Please design the piece that holds a small robot's battery down on its base plate.

Datum: the plate's top, under the pack's middle.

- The pack is 70 mm long, 56 mm wide and 19 mm high, and weighs 150 g. Foam under it is squeezed to 4 mm and pushes it up.
- A rubber strip, 18 mm wide and 2 mm thick, goes between your piece and the pack, over the top and down both ends. Leave 0.5 mm between strip and pack at each end.
- The plate has two 3.4 mm holes on the pack's long axis, 48 mm either side of the middle. They can be reached only from below.
- The plate's edge is 56 mm from the middle at one end. Another plate lies 45 mm above.
- Four nylon posts on the plate, 0.5 mm clear of the pack's long sides, keep it from moving crosswise.

The pack must stay put with the robot upside down, which is 1.5 N plus the foam's push. It is changed often, indoors, with hand tools. We need 10 a year.

The load is tiny, so the fit round the pack and the access from below settle the shape. A hat-shaped strap does it, laser-cut from 2 mm aluminium 5052 and bent four times.

- Inside height: 4 + 19 + 2 = 25 mm, so the rubber just bears on the pack.
- Inside length: 70 + 2 × (2 + 0.5) = 75 mm.
- Width: 14 mm. The 18 mm rubber stands out 2 mm each side and keeps the metal's edges off the cells' sleeve.
- Feet: they reach 54 mm from the middle, 2 mm inside the plate's edge.

Each foot has a 4.2 mm hole for a self-clinching M3 nut. The screws come up from below, and nobody has to hold a nut between the plates. The hole's edge stays 4.4 mm clear of the bend, so the sheet is flat where the nut is pressed in. The feet's corners are rounded to 3 mm.

The model, in build123d:

```python
"""Battery strap."""

from build123d import *

SHEET = 2
BEND_R = 2
CORNER_R = 3
CLINCH_HOLE = 4.2  # self-clinching M3 nuts and standoffs
LOWER_Z = 21
LOWER_TOP = LOWER_Z + SHEET
PACK_L = 70
PACK_H = 19
PAD_T, PAD_SQUEEZE = 6, 2
PACK_Z = LOWER_TOP + PAD_T - PAD_SQUEEZE
PACK_PLAY = 0.5  # between the rubber strip and the pack, at each end
STRAP_W, STRAP_L, STRAP_SCREW_X = 14, 108, 48
LINER_T = 2
STRAP_SPAN = PACK_L + 2 * (LINER_T + PACK_PLAY)
STRAP_ROOM = PACK_Z + PACK_H + LINER_T - LOWER_TOP


def both_sides(x, y):
    return [(-x, y), (x, y)]


def bent_section(points, thickness=SHEET, radius=BEND_R):
    """Section of a strip whose middle line is bent at the given points."""
    with BuildSketch() as section:
        with BuildLine():
            FilletPolyline(*points, radius=radius + thickness / 2)
        trace(line_width=thickness)
    return section.sketch.clean()


top, leg = STRAP_ROOM + SHEET / 2, (STRAP_SPAN + SHEET) / 2
side = [(leg, top), (leg, SHEET / 2), (STRAP_L / 2, SHEET / 2)]
with BuildPart() as strap:
    extrude(Plane.XZ * bent_section([(-x, z) for x, z in reversed(side)] + side), STRAP_W / 2, both=True)
    ends = strap.edges().filter_by(Axis.Z).group_by(Axis.X)
    fillet(ends[0] + ends[-1], CORNER_R)
    with Locations(*both_sides(STRAP_SCREW_X, 0)):
        Hole(CLINCH_HOLE / 2)

result = strap.part
```
